Fitters want to see a bore's limits on the dial without reading figures. Design a small marker that sits on the indicator's rim, can be pushed round by finger, and stays where it is put.

Heights are from the rim's front face. The aluminium rim is 56 mm across and 3.6 mm deep; behind it the bezel drops to 54 mm. Its front opening is 51.5 mm across. In there the window's edge lies 0.6 mm down, and the window domes up to 0.16 mm down at a radius of 20 mm. The scale's lines lie between radii of 21.3 and 24.5 mm.

It must snap on and flick off by hand without marking the rim, and survive oil. Two go on each gauge, so 4,000 a year.

A clip that springs over the rim needs no screw. I mould it in dark acetal, which flexes, slides well on aluminium and doesn't mind oil.

In section it is a hook 0.9 mm thick. A tooth reaches 0.5 mm into the front opening, just clear of the window's edge. Outside, a leg runs down past the rim and ends in a barb that catches the 1 mm ledge behind. The barb's face slopes, and as moulded it overlaps the rim's corner by about 0.2 mm. The leg therefore stays bent and keeps pulling the marker tight, whatever the small errors in the rim. That pinch is the friction that holds its place.

The pointer reaches in to a radius of 20 mm, past the scale's lines, about 0.35 mm above the window. It narrows from 4.5 to 0.9 mm at the tip.

The section is the same across the width, so the mould parts on the middle plane and the barb needs no slide.

The model, in OpenSCAD:

```openscad
/* Marker. Points inward along x, from the dial's axis; z is forward, with the rim's front face at 12.3.
   Its tooth sits inside the bezel's rim; the sprung leg's sloping barb draws it tight from behind. */

$fn = 96;

BEZEL_D = 56;
RIM_BACK = 8.7;
BEZEL_FRONT = 12.3;
WINDOW_D = 51.5;
MARKER_W = 4.5;
MARKER_TIP = 20;
MARKER_WALL = 0.9;
MARKER_FRONT = 13.4;
BARB = 0.7;
PINCH = 0.25;
BARB_SLOPE = 0.75;  // square to the line from the tooth's end to the rim's back corner
eps = 0.01;

r = BEZEL_D / 2;
leg = BEZEL_D / 2 + 0.1;
tooth = sqrt(pow(WINDOW_D, 2) - pow(MARKER_W, 2)) / 2;
under = MARKER_FRONT - MARKER_WALL;
outer = leg + MARKER_WALL;
barb = [for (x = [leg, r - BARB]) [x, RIM_BACK + BARB_SLOPE * (x - r + PINCH)]];

module outline() {
    linear_extrude(MARKER_FRONT + eps)
        polygon([
            [MARKER_TIP, 0.45], [tooth - 1, MARKER_W / 2], [outer, MARKER_W / 2],
            [outer, -MARKER_W / 2], [tooth - 1, -MARKER_W / 2], [MARKER_TIP, -0.45]
        ]);
}

module marker() {
    intersection() {
        rotate([90, 0, 0])
            linear_extrude(MARKER_W + 2 * eps, center = true)
                polygon([
                    [MARKER_TIP, under], [tooth - 1, under],
                    [tooth - 0.8, BEZEL_FRONT - 0.5], [tooth, BEZEL_FRONT - 0.5], [tooth, BEZEL_FRONT],
                    [tooth + 0.6, BEZEL_FRONT], [tooth + 0.6, under],
                    [leg - 0.3, under], [leg, under - 0.3],
                    each barb, [r - BARB, RIM_BACK - 0.5],
                    [leg, RIM_BACK - 1.7], [outer, RIM_BACK - 1.7],
                    [outer, MARKER_FRONT - 0.7], [outer - 0.7, MARKER_FRONT], [MARKER_TIP, MARKER_FRONT]
                ]);
        outline();
    }
}

marker();
```
